This member ties the two side plates of a tracked mower's frame together at the panel end. Measure from its middle, on its centre line.

- The plates' inner faces are 720 mm apart.
- Two 40 mm round rails stand on its top, 189.5 mm left and right.
- A contactor and a radio receiver also sit on top, centred 265 mm left and right. Each has a foot 18 mm wide and two M5 screws 68 mm apart along the member.
- The fuel tank's tray hangs on the front face, from 204 mm left to 14 mm right.
- A generator comes within 23 mm of the centre line at the front.

A hard landing on one track puts a bending moment of 240 N·m into the member. It lives in wet grass and is hosed down. We build 200 a year.

The job is a straight beam with flat faces on top and in front, so I take square tube in S235 and saw it to 720 mm. It welds directly to plates, rails and tray.

A 40 mm section matches the rails' diameter. It reaches 20 mm forward, which keeps it clear of the generator. Its corners have a 7.5 mm radius, so 25 mm of flat remains for the 18 mm feet.

The wall is 5 mm, mainly for the threads: four M5 holes tapped straight into the top get a full diameter of thread, with no nuts inside a closed tube. They lie 231 and 299 mm from the middle on both sides.

At a tapped hole the section modulus is about 5,900 mm³, so 240 N·m gives some 40 MPa. Strength is not what sizes it.

The model, in build123d:

```python
"""Rear cross tube."""

from build123d import *

SIDES = (-1, 1)  # left, right
SKIN = 2  # sheet of all covers
BODY_HALF = 370
PLATE = 8
FRAME_HALF = BODY_HALF - SKIN  # outer faces of the side plates
FRAME_IN = FRAME_HALF - PLATE
TUBE = 40
TUBE_WALL = 5
TUBE_CORNER = 7.5
CONTACTOR_X, RECEIVER_X, CONTACTOR_SCREWS, FUSE_SCREWS = -265, 265, 68, 90
CHARGE_FUSE_X = 200


def box_tube(w, h, wall, corner, length):
    with BuildPart() as tube:
        with BuildSketch(Plane.YZ):
            RectangleRounded(w, h, corner)
            RectangleRounded(w - 2 * wall, h - 2 * wall, corner - wall, mode=Mode.SUBTRACT)
        extrude(amount=length / 2, both=True)
    return tube.part


TUBE_HOLES = [(x + s * CONTACTOR_SCREWS / 2, 0) for x in (CONTACTOR_X, RECEIVER_X) for s in SIDES], [*((s * FUSE_SCREWS / 2, 0) for s in SIDES), (CHARGE_FUSE_X, 0)]
holes = TUBE_HOLES[0]

with BuildPart() as tube:
    add(box_tube(TUBE, TUBE, TUBE_WALL, TUBE_CORNER, 2 * FRAME_IN))
    with Locations(*((x, y, TUBE / 2) for x, y in holes)):
        Hole(5 / 2, TUBE_WALL + 1)

result = tube.part
```
